- Upright hinge pin for the sprung door of a toy car. The door swings 50 degrees and must never come off.
- Heights in mm from the underside of the door's knuckle.
- Door knuckle: 0 to 5.2, bore 2.57. It must turn freely.
- Cabin boss above: underside at 5.4, with a blind hole of 1.98, 3.85 deep. The pin stays fixed here.
- Chassis eye below: top at -0.8, bore 2.12, about 2.8 deep and open underneath, where the tyre runs. The chassis is joined to the cabin later, from below.
- The pin is fitted from below, through the door into the cabin, and must carry the door from then on.
- Worst load: the 3 N car is lifted by the open door, which tilts the knuckle with about 180 N mm.
- 200,000 a year, two per car.

Support at both ends settles the strength. Boss and eye are about 9 mm apart, so 180 N mm becomes 20 N at each. Steel hardly notices that, and the plastic boss is spared.

The fixed end has to pass through the door first. It is therefore 2 mm with a knurl and clears the 2.57 mm bore, while the door turns on a 2.5 mm journal. The journal is 5.45 mm long and its shoulder stops against the boss. That sets the door's end play to 0.25 mm however hard the pin is pressed.

Below the door a collar 3.8 mm across and 0.6 mm thick carries it. The collar fits the 0.8 mm space above the eye. A 2 mm spigot, 2.6 mm long, enters the eye and ends above the tyre.

Cold heading forms the steps and the collar from wire without chips, which suits 200,000 a year. Zinc plating keeps rust off.

The part in FreeCAD (millimetres):

```python
"""Door pin, knurled end up. z = 0 is the collar's upper face, 0.05 below the underside of the door's knuckle; the constants ending in _Z are heights above the ground under the car."""

import FreeCAD as App
import Part
from FreeCAD import Vector

HINGE_D = 2
DOOR_KNUCKLE_Z = (37.3, 42.5)
DOOR_BOSS_Z = 42.7
DOOR_PIN_L = 9
DOOR_COLLAR = (3.8, 0.6)
DOOR_SPIGOT_L = 2.6
DOOR_JOURNAL_D = 2.5
DOOR_COLLAR_Z = DOOR_KNUCKLE_Z[0] - 0.05
DOOR_JOURNAL_L = DOOR_BOSS_Z - DOOR_COLLAR_Z


def spun(points):
    """A half section (r, z) turned about z."""
    outline = Part.makePolygon([Vector(r, 0, z) for r, z in points + points[:1]])
    return Part.Face(outline).revolve(Vector(0, 0, 0), Vector(0, 0, 1), 360)


def pin_section(d, length):
    """Half section of a pin that stands on z = 0."""
    return [(0, 0), (d / 2 - 0.25, 0), (d / 2, 0.4),
            (d / 2, length - 0.4), (d / 2 - 0.25, length), (0, length)]


DOOR_PIN_SECTION = [(r, z - DOOR_COLLAR[1] - DOOR_SPIGOT_L) for r, z in pin_section(HINGE_D, DOOR_PIN_L + DOOR_COLLAR[1] + DOOR_SPIGOT_L)]
DOOR_PIN_SECTION[3:3] = [(HINGE_D / 2, -DOOR_COLLAR[1]), (DOOR_COLLAR[0] / 2, -DOOR_COLLAR[1]), (DOOR_COLLAR[0] / 2, 0),
                         (DOOR_JOURNAL_D / 2, 0), (DOOR_JOURNAL_D / 2, DOOR_JOURNAL_L), (HINGE_D / 2, DOOR_JOURNAL_L)]

# knurled at its tip, and pressed up to the shoulder; the door stands on the collar
door_pin = spun(DOOR_PIN_SECTION)

result = door_pin
Part.show(result)
```
